A valve's PTFE plug must not come out of its barrel when someone pulls the handle with 40 N, and this part stops it from below. The plug's tail is 7.6 mm across, tapered to 7.17 mm at its end and hollowed to 5.6 mm. Above the 2 mm long tail lies a groove 7.2 mm in diameter and 2 mm wide, whose upper end is level with the barrel's flat underside. That underside has an 8.8 mm opening and is 13.1 mm across. Leave 0.1 mm of end play so that the plug turns freely. Acid may drip on the part, it must come off for cleaning, and the yearly need is 5,000.

Getting past the tail means stretching from 7.2 to 7.6 mm, 5.6% in all, which the hollow tail shares. PTFE takes that and bears the acid, so a closed collar will do, with no split to open under load.

It is 1.9 mm thick, which leaves the 0.1 mm of play in the groove. The bore equals the groove's 7.2 mm and its edges stay square, to sit flat on the tail's ledge. That ledge has 4.6 mm² and bears about 46 N at 10 MPa. The outside is 10 mm, so the ring reaches past the 8.8 mm opening onto the barrel.

Turning, boring and parting off take one cycle from rod. Both outer edges have the same 0.15 mm chamfer, so the ring fits either way up.

The part in OpenSCAD (millimetres):

```openscad
// Retaining ring. A closed collar, alike either way up: it stretches over the tail and closes behind its square flank.

$fn = 96;

AXIS_Z = 9.7;  // flow axis above the plug's tail
BARREL_H = 11.4;
TAIL_H = 2;
GROOVE_D = 7.2;  // also the ring's bore
END_PLAY = 0.1;  // between ring and barrel
RING_D = 10;
RING_EDGE = 0.15;
SHANK_Z = AXIS_Z - BARREL_H / 2;
RING_H = SHANK_Z - TAIL_H - END_PLAY;

module ring() {
    rotate_extrude()
        polygon([
            [GROOVE_D / 2, 0],
            [RING_D / 2 - RING_EDGE, 0],
            [RING_D / 2, RING_EDGE],
            [RING_D / 2, RING_H - RING_EDGE],
            [RING_D / 2 - RING_EDGE, RING_H],
            [GROOVE_D / 2, RING_H]
        ]);
}

ring();
```
